Behind the fence of a crosscut sled the blade comes out toward the user. Two equal cheeks, one each side of a 9 mm core, must cover it there. Design the cheek; 1,000 a year.

Dimensions run from the fence's back and the deck's top.
- The fence is 74 high. The deck's tail behind it is 90 long and 60 wide, centred on the blade.
- The core's faces lie 4.5 each side of the blade's line, and the cheek is glued to one.
- Two 3.5 mm wood screws come up through the tail at 15 and 45 from the fence, 13.5 from the blade's line, 23.2 into the cheek.
- At the end of a cut the 254 mm blade's centre is 45 in front of the fence's back and 86 below the deck's top. The sled may be pushed 25 further.

The user must not be tempted to push on it.

At 25 mm of overrun the blade's centre is 20 mm in front of the fence's back, and its edge meets the deck √(127² − 86²) − 20 = 73 mm behind it. The cheek is 85 long, which leaves 12 mm beyond the blade and fits the 90 mm tail.

It is 70 mm high at the fence, under the fence's top. After 15 mm the back slopes down to 6 mm at the end. The slope still lies about 12 mm outside the blade at full overrun, and gives the hand nothing upright to push.

The screws stand 9 mm from the core's face, so 18 mm plywood puts them in mid-thickness. Their pilots are 2.5 mm wide and 23.2 deep; above the rear one the cheek is still 42 mm high. It is routed flat from sheet, with exposed corners rounded 4 mm. The outline is symmetrical through its thickness, so one part serves both sides.

The model, in FreeCAD:

```python
"""Guard."""

import FreeCAD as App
import Part
from FreeCAD import Vector
from math import radians, tan

PILOT = {3: 2.1, 3.5: 2.5}
SINK = 0.2  # countersunk heads lie so far under the face
DECK_T = 12
LAYER_T = 18
DECK_SCREW, DECK_SCREW_L = 3.5, 35
DECK_PILOT = DECK_SCREW_L + SINK - DECK_T
GUARD_L, GUARD_H, GUARD_FLAT, GUARD_END, GUARD_R = 85, 70, 15, 6, 4
GUARD_SCREW_X = (15, 45)


def blind_hole(d, depth):
    """A drilled hole with its point, from the origin along +Y."""
    along = Vector(0, 1, 0)
    bore = Part.makeCylinder(d / 2, depth, Vector(0, 0, 0), along)
    point = Part.makeCone(d / 2, 0, d / 2 * tan(radians(31)), Vector(0, depth, 0), along)
    return bore.fuse(point)


# Lies flat; its back slopes, so that it offers no hold to push by.
outline = [(0, 0), (GUARD_L, 0), (GUARD_L, GUARD_END), (GUARD_FLAT, GUARD_H), (0, GUARD_H), (0, 0)]
profile = Part.Face(Part.makePolygon([Vector(x, y, 0) for x, y in outline]))
guard = profile.extrude(Vector(0, 0, LAYER_T))
corners = [
    e for e in guard.Edges
    if e.BoundBox.ZLength > 1 and e.CenterOfMass.x > 1 and e.CenterOfMass.y > 1
]
guard = guard.makeFillet(GUARD_R, corners)

for x in GUARD_SCREW_X:
    guard = guard.cut(blind_hole(PILOT[DECK_SCREW], DECK_PILOT).translated(Vector(x, 0, LAYER_T / 2)))

result = guard
Part.show(result)
```
